- Pushes a belt sander's swinging arm outward, so that its idler keeps the belt tight.
- The idler is 127 mm from the pivot. It needs about 31 N with the belt on, and no more than about 60 N when the arm is 42 degrees further in, so that a hand can squeeze it for a belt change.
- Datum: pivot axis, with heights from the fixed arm's ear.
- Round the axis: the arm's hub, 18 mm across, then a post of 17.2 mm.
- Outside, part of the way round: the arm's wall, 13.7 mm from the axis at its foot, up to 12 mm.
- Below: the arm's root at 6.5 mm. Above: the post's head, 21 mm across, its underside at 39 mm.
- Fixed end: against a 9 mm peg, 13 mm high, 32.8 mm out at 33 degrees.
- Moving end: in a hole, 4.7 mm at its mouth and wider below, open upward at 21.5 mm, 36.2 mm out at 114 degrees (belt on).
- Inward is counter-clockwise. Grit and steel dust lie about.
- 4,000 a year.

A torsion coil round the pivot fits the space there and needs no guide of its own. The torque must rise from 31 x 0.127 = 3.9 N m to about 7.6 N m over 42 degrees, or 0.73 rad: a rate near 5.1 N m/rad. Wire of 4 mm on a coil of 22.6 mm mean diameter with the belt on, with about 7.2 working turns including the legs, gives 206,000 x 4⁴/(64 x 22.6 x 7.2) = 5060 N mm/rad.

At full travel the wire sees 32 x 7600/(π x 4³) = 1210 MPa, so it is patented spring wire, stress-relieved after coiling. That is high, and some set is possible. Wire of 3.5 mm would see 1800 MPa.

With the belt on, the coil is 18.6 mm inside. At full travel it closes to about 18.2 mm, still clear of the hub. Gaps between turns, 0.23 mm free and 0.15 mm with the belt on, leave room for the coil to grow taller as it winds up.

One leg runs straight for 33 mm and rests on the peg, about 5 mm from its end. The other turns down through a 12 mm bend into its hole.

The program draws the spring free, as it is made. With the belt on it is wound by 3.9/5.06 = 0.77 rad, or 44 degrees. Coiled to the shape that it has there, it would not push at all with the belt on, and with only about 29 N at full travel. So the free spring has its hook 44 degrees further clockwise, at 70 degrees, and about 6.74 turns on a 23.0 mm mean coil, 19.0 mm inside. Its outside is 13.5 mm from the axis, within the arm's wall. Coiled to 22.6 mm, it would close to 17.8 mm and bind on the hub.

CAD program (CadQuery, mm):

```python
"""Tension spring, drawn in its free shape, as it is made; with the belt on it sits wound up by PRELOAD.

The origin is on the pivot axis, 8.55 mm above the fixed arm's ear, at the middle of the lowest wire.
The x axis points to 90 degrees in the brief's angles.
"""

import math
import cadquery as cq

SPRING_CONE = (-15, 33)
SWING_IN = 42
STOP_D = 9
HEEL_ANGLE = -12
HEEL_TIP = (29, -5, 3)
SPRING_WIRE, SPRING_R, SPRING_PITCH, SPRING_TURNS, SPRING_LEG, HOOK_R, HOOK_L = 4, 11.3, 4.15, 7, 33, 12, 10  # the coil as it sits with the belt on
PRELOAD = 44  # degrees by which the spring is wound with the belt on


def polar(radius, angle):
    return cq.Vector(radius * math.cos(math.radians(angle)), radius * math.sin(math.radians(angle)), 0)


def stop_peg():
    """From the pivot to the peg that holds the spring's leg. At full travel the peg also stops the arm's heel, a finger behind the pivot."""
    at = cq.Vector(*HEEL_TIP[:2]) + polar(HEEL_TIP[2] + STOP_D / 2, 60)
    return polar(at.Length, math.degrees(math.atan2(at.y, at.x)) + HEEL_ANGLE + SWING_IN)


def spring_heading():
    """The direction in which the straight leg runs from its peg into the coil."""
    at = stop_peg()
    return 180 + math.degrees(math.atan2(at.y, at.x) - math.asin((SPRING_R + (SPRING_WIRE + STOP_D) / 2 - 0.2) / at.Length))


def spring_coil():
    """Degrees of coil with the belt on, and the straight length from the coil to the hook's bend."""
    cone = cq.Vector(*SPRING_CONE)
    heading = math.degrees(math.atan2(cone.y, cone.x) + math.asin((SPRING_R - 0.25) / cone.Length))
    return SPRING_TURNS * 360 + heading - spring_heading(), math.sqrt(cone.Length ** 2 - SPRING_R ** 2) - HOOK_R


wound, leg = spring_coil()

# Unwound to its free shape, the coil keeps its height and its length of wire
angle = wound - PRELOAD
radius = SPRING_R * wound / angle
pitch = SPRING_PITCH * wound / angle

out = polar(1, angle + 90)
height = pitch * angle / 360
coil_end = polar(radius, angle) + cq.Vector(0, 0, height)

helix = cq.Wire.makeHelix(pitch, height, radius)
coil = (
    cq.Workplane("XZ", origin=(radius, 0, 0))
    .circle(SPRING_WIRE / 2)
    .sweep(helix, isFrenet=True)
)

straight_leg = (
    cq.Workplane("XZ", origin=(radius, 0, 0))
    .circle(SPRING_WIRE / 2)
    .extrude(SPRING_LEG)
)

# The hook runs straight out of the coil, then bends down
hook_path = (
    cq.Workplane(cq.Plane(origin=coil_end, xDir=out, normal=polar(1, angle)))
    .moveTo(0, 0)
    .lineTo(leg, 0)
    .tangentArcPoint((HOOK_R, -HOOK_R))
    .line(0, -HOOK_L)
    .wire()
)
hook = (
    cq.Workplane(cq.Plane(origin=coil_end, xDir=(0, 0, 1), normal=out))
    .circle(SPRING_WIRE / 2)
    .sweep(hook_path)
)

result = coil.union(straight_leg).union(hook)
```
